This body joins a driven tool holder's spindle bearings to a lathe turret. Heights run from the turret face, plus toward the tool; angles from the 70 mm bolt direction.
1. Turret: 65 mm bore 34 deep, then 50 mm to 90, sealed against coolant; four M12 bolts at 70 x 73.
2. Four keys, 18 wide, seated 5.5 deep, M5 screws 40 off the axis at 0, 90, 180, 270°; 70 Nm.
3. Replaceable bearing cups: 68/57 mm, back at +10; 37/29.5 mm, back at −53. Thrust 4 kN.
4. Rear lip seal 40 x 7, behind a nut whose lock screws are reached at −70.2.
5. Cover at +21.5: four M6 screws, 86 circle, first at 63.5°.
6. Coolant, 20 bar, enters 41 off the axis at 112° or 292° and leaves at 43.
7. Nameplate pins, 2 mm, 35 apart, at +11.5, 90°.
8. 1,000 a year.

A square flange on a slim shank would waste most of a bar, so at 1,000 a year I forge it in 42CrMo4. It is then turned, milled, quenched and tempered, and ground.

The flange is 94 mm square and 21.5 mm thick. The pilot is 65 mm by 32 long with an O-ring groove. The shank is 45 mm, which leaves 4 mm round the rear cup and clears the 50 mm bore.

Each cup is pressed against its own shoulder, the front one for thrust. The bores behind, 60 and 33 mm, leave part of each cup's back face open to a puller. Relief grooves let the grinding wheel reach the corners.

The key seats run out through the flange's edge, with 4.5 mm radii at their inner corners. Two opposite 4 mm ducts lead the coolant into 8.5 mm wells, with O-ring recesses at both faces. A 5 mm hole in the shank reaches the lock screws.

CAD program (FreeCAD, mm):

```python
"""Housing."""

import FreeCAD as App
import Part
from FreeCAD import Vector
from math import cos, radians, sin, tan

FLANGE = 94
CORNER = 4
SEAM_Z = 21.5
BREAK = 0.3
BOLT_X = 70
BOLT_Y = 73
BOLT_HOLE = 13
PILOT_D, PILOT_Z, SHANK_D, SHANK_Z = 65, -32, 45, -83
PILOT_GROOVE_D = 61
PILOT_GROOVE_Z = -26.5
PILOT_GROOVE_W = 3.3
KEY_W = 18
KEY_L = 13
KEY_R = 40
KEY_SEAT, KEY_SEAT_R, KEY_SEAT_CORNER = 5.5, 33.2, 4.5  # emptied, the seats take a turret's own keys
FRONT_OD = 68  # ISO 355 32008 X
REAR_OD, REAR_W = 37, 12  # ISO 355 32904
FRONT_SEAT, REAR_SEAT = FRONT_OD - 0.023, REAR_OD - 0.02  # middle of N6
FRONT_IN = 47
FRONT_OUT = 60
REAR_OUT = 33
FRONT_Z, REAR_Z = 10, -65  # rear faces of the two bearings
SPACER_Z = REAR_Z + REAR_W
RELIEF = 0.6
PILOT_RELIEF_W = 3.5
CUP_RELIEF_W = 1.5
REAR_SEAL_OD, REAR_SEAL_W = 40, 7
REAR_SEAL_Z = SHANK_Z + 0.5 + REAR_SEAL_W
SCREW_CIRCLE = 86
SCREW_ANGLE = 63.5
DUCT_CIRCLE, DUCT_ANGLE, DUCT_D = 82, 112, 4  # two ducts, exactly opposite: the holder mounts either way round
WELL_D, WELL_DEPTH, RECESS_D, RECESS_DEPTH = 8.5, 4.5, 12.5, 1.2  # each ends in a well that feeds either port
INLET_D = 7.8
PLATE_Z = 11.5
RIVET_SPAN, RIVET_D, RIVET_HOLE_DEPTH = 35, 2, 3.7  # shank and hole
NUT_SCREW_Z = -5.2
ACCESS_D, ACCESS_Z = 5, REAR_Z + NUT_SCREW_Z  # plugged M5 hole for the key of the nut's set screws
COVER_TAP = 6, 5, 13, 15.5
KEY_TAP = 5, 4.2, 9, 11


def polar(d, angle):
    return Vector(d / 2 * cos(radians(angle)), d / 2 * sin(radians(angle)), 0)


def drill_point(d):
    """Height of a 140 degree drill point."""
    return d / 2 * tan(radians(20))


QUARTERS = (0, 90, 180, 270)
BOLTS = [Vector(x * BOLT_X / 2, y * BOLT_Y / 2, 0) for x, y in ((1, 1), (-1, 1), (-1, -1), (1, -1))]
SCREWS = [polar(SCREW_CIRCLE, SCREW_ANGLE + a) for a in QUARTERS]
DUCTS, WELLS = [[polar(d, DUCT_ANGLE + a) for a in (0, 180)] for d in (DUCT_CIRCLE, SCREW_CIRCLE)]
KEYS = [polar(2 * KEY_R, a) for a in QUARTERS]
RIVETS = [Vector(x * RIVET_SPAN / 2, 0, 0) for x in (-1, 1)]
PLATE_SEAT = Vector(0, FLANGE / 2, PLATE_Z)
SHANK = [(SHANK_D - 1, SHANK_Z), (SHANK_D, SHANK_Z + 0.5), (SHANK_D, PILOT_Z - 1), (SHANK_D + 2, PILOT_Z),
         (PILOT_D - 2, PILOT_Z), (PILOT_D, PILOT_Z + 2), (PILOT_D, 0)]
FRONT_BORES = [(FRONT_OD + 2 * BREAK, SEAM_Z), (FRONT_SEAT, SEAM_Z - 0.8), (FRONT_SEAT, FRONT_Z), (FRONT_OUT, FRONT_Z),
               (FRONT_OUT, FRONT_Z - 5), (FRONT_IN + 5, -5), (REAR_OUT, -23), (REAR_OUT, SPACER_Z)]
REAR_BORES = [(REAR_SEAL_OD + 0.8, SHANK_Z), (REAR_SEAL_OD, SHANK_Z + 1), (REAR_SEAL_OD, REAR_SEAL_Z),
              (REAR_OD + 1, REAR_SEAL_Z), (REAR_OD + 1, REAR_Z + 1), (REAR_SEAT, REAR_Z + 2), (REAR_SEAT, SPACER_Z)]


def turned(section):
    """Revolves a section of (diameter, z) corners."""
    points = [Vector(d / 2, 0, z) for d, z in section]
    face = Part.Face(Part.makePolygon(points + points[:1]))
    return face.revolve(Vector(0, 0, 0), Vector(0, 0, 1), 360)


def groove(root, rim, z, width):
    return turned([(root, z), (rim, z), (rim, z + width), (root, z + width)])


def tapped(size, drill, thread_depth, drill_depth):
    """The room of a countersunk blind thread, from z = 0 down."""
    mouth = size + 2 * BREAK
    return turned([(0, 0), (mouth, 0), (size, (size - mouth) / 2), (size, -thread_depth), (drill, -thread_depth),
                   (drill, -drill_depth), (0, -drill_depth - drill_point(drill))])


def flange_outline():
    a = FLANGE / 2
    b = a - CORNER
    points = [Vector(x, y, 0) for x, y in ((a, -b), (a, b), (b, a), (-b, a), (-a, b), (-a, -b), (-b, -a), (b, -a))]
    return Part.Face(Part.makePolygon(points + points[:1]))


flange = flange_outline().extrude(Vector(0, 0, SEAM_Z))
flange = flange.makeChamfer(BREAK, [e for e in flange.Edges if e.BoundBox.ZLength < 1])
housing = flange.fuse(turned([(0, SHANK_Z), *SHANK, (0, 0)])).removeSplitter()
housing = housing.cut(turned([(0, SEAM_Z), *FRONT_BORES, *REAR_BORES[::-1], (0, SHANK_Z)]))
housing = housing.cut([
    groove(PILOT_GROOVE_D, PILOT_D, PILOT_GROOVE_Z, PILOT_GROOVE_W),
    groove(PILOT_D - RELIEF, PILOT_D, -PILOT_RELIEF_W, PILOT_RELIEF_W),
    groove(FRONT_OD + RELIEF, FRONT_SEAT, FRONT_Z, CUP_RELIEF_W),
    groove(REAR_OD + RELIEF, REAR_SEAT, SPACER_Z - CUP_RELIEF_W, CUP_RELIEF_W),
])

holes = [Part.makeCylinder(BOLT_HOLE / 2, SEAM_Z, p) for p in BOLTS]
for p in DUCTS:  # coolant ducts
    holes.append(Part.makeCylinder(DUCT_D / 2, SEAM_Z, p))
    holes.append(Part.makeCylinder(INLET_D / 2, RECESS_DEPTH, p))
seam = Vector(0, 0, SEAM_Z)
for p in WELLS:
    holes.append(Part.makeCylinder(WELL_D / 2, WELL_DEPTH, p + seam, Vector(0, 0, -1)))
    holes.append(Part.makeCylinder(RECESS_D / 2, RECESS_DEPTH, p + seam, Vector(0, 0, -1)))
for p in SCREWS:
    holes.append(tapped(*COVER_TAP).translated(p + seam))
housing = housing.cut(holes)

# key seats
seat = Part.makeBox(2 * KEY_L, KEY_W, KEY_SEAT, Vector(KEY_SEAT_R, -KEY_W / 2, 0))
seat = seat.makeFillet(KEY_SEAT_CORNER, [e for e in seat.Edges if e.BoundBox.ZLength > 1])
housing = housing.cut([seat.rotated(Vector(0, 0, 0), Vector(0, 0, 1), a) for a in QUARTERS])
key_tap = tapped(*KEY_TAP).rotated(Vector(0, 0, 0), Vector(1, 0, 0), 180)
holes = [key_tap.translated(p + Vector(0, 0, KEY_SEAT)) for p in KEYS]

inward = Vector(0, -1, 0)
for p in RIVETS:
    holes.append(Part.makeCylinder(RIVET_D / 2, RIVET_HOLE_DEPTH, PLATE_SEAT + p, inward))
holes.append(Part.makeCylinder(ACCESS_D / 2, SHANK_D / 4, Vector(0, SHANK_D / 2, ACCESS_Z), inward))
housing = housing.cut(holes)

result = housing.removeSplitter()
Part.show(result)
```
